- The rotating drum of a driven field wheel. It runs on a fixed axle and carries the wheel by a drive plate on its outboard face.
- Datum: the tyre's middle plane, outboard positive.
- Two ball bearings, 120 × 150 × 16, at -30.5 to -14.5 and at 1 to 17.
- A 130 × 150 × 10 shaft seal inboard of them, from -41.5.
- Drive plate: 170 mm across, seated at 28, with a 149.84 mm spigot 2 mm long and eight M5 screws on a 160 mm circle.
- The wheel's dish surrounds it, 172 mm across inside.
- Loads: a tyre's side grip tilts the wheel with 410 N m, which puts 13 kN on each bearing, in opposite directions. The drive's 450 N m of torque goes through the drive plate straight to the wheel, not through the drum.
- The drive inside warms it. The bearings must not creep at 70 °C.
- Mud and water outside. 240 a year.

Bearings, seal and spigot all measure 150 mm, so one bore size serves all four, broken only by a 143 mm rib between the bearings. The rib sets their distance. The outside is a plain 170 mm cylinder, which leaves a 10 mm wall and clears the dish by 1 mm all round.

Aluminium keeps the wheel light but grows faster than the steel rings, by about 0.0017 mm per degree at this diameter. I therefore bore the seats to 149.9 mm. The 0.1 mm of grip lasts for nearly 60 degrees of warming, to a little under 80 °C. That holds for a full-sized ring only: at 70 °C about 0.015 mm is left, and a ring may be 0.018 mm under size, so the fit alone does not keep the bearings from creeping. So I also set their outer rings in high-strength retaining compound. Even at 5 N/mm², a fifth of what it reaches on steel, its 6600 mm² round each ring hold 33 kN, against a load of 13 kN. For assembly the hub is heated to 100 °C, grows about 0.28 mm, and the bearings drop in, with the compound brushed thinly on their degreased outer rings. It cures for a day before the hub goes on its axle. A worn bearing comes out only with heat and a press.

The eight M5 threads sit in the middle of the wall. The drive's torque does not pass through them, but the tilt from side grip does: 410 N m pulls the worst screw with 1.3 kN, well below the 5 kN or so with which an M5 clamps.

It is turned and bored from thick tube, which saves drilling out a solid core, then tapped in a jig and black anodised against mud.

CAD program (CadQuery, mm):

```python
"""Hub."""

import math
import cadquery as cq

PITCH = {3: 0.5, 4: 0.7, 5: 0.8, 6: 1, 8: 1.25}
TAP_DRILL = {3: 2.5, 4: 3.3, 5: 4.2, 6: 5, 8: 6.8}
EDGE = 0.5

HUB_SEAT = 149.9  # the bearings' outer rings are also set in high-strength retaining compound
HUB_START = -41.5
HUB_FACE = 28


def drilled(d, depth, wide, wide_depth):
    """A blind hole down from z = 0 with the drill's point; its upper part is tapped or reamed to wide."""
    return (
        cq.Workplane("XZ")
        .polyline([
            (0, 0),
            (wide / 2, 0),
            (wide / 2, -wide_depth),
            (d / 2, -wide_depth),
            (d / 2, -depth),
            (0, -depth - d / 2 / math.tan(math.radians(59))),
        ])
        .close()
        .revolve(360, (0, 0), (0, 1))
    )


def tapped(size, depth):
    return drilled(TAP_DRILL[size], depth + 3 * PITCH[size], size, depth)


tap = tapped(5, 13).val()
taps = (
    cq.Workplane("XY", origin=(0, 0, HUB_FACE))
    .polarArray(160 / 2, 0, 360, 8)
    .eachpoint(lambda loc: tap.moved(loc), True)
)

hub = (
    cq.Workplane("XY", origin=(0, 0, HUB_START))
    .circle(170 / 2)
    .circle(143 / 2)
    .extrude(HUB_FACE - HUB_START)
)

# bearing seats, leaving a shoulder from z = -14.5 to z = 1
upper_seat = cq.Workplane("XY", origin=(0, 0, 1)).circle(HUB_SEAT / 2).extrude(HUB_FACE - 1)
lower_seat = cq.Workplane("XY", origin=(0, 0, HUB_START)).circle(HUB_SEAT / 2).extrude(-14.5 - HUB_START)
hub = hub.cut(upper_seat).cut(lower_seat)

# every outer edge chamfered: the shoulder's, then the end faces'
hub = hub.edges("%CIRCLE").edges(cq.selectors.RadiusNthSelector(0)).chamfer(EDGE)
hub = hub.faces("<Z or >Z").edges().chamfer(EDGE)

result = hub.cut(taps)
```
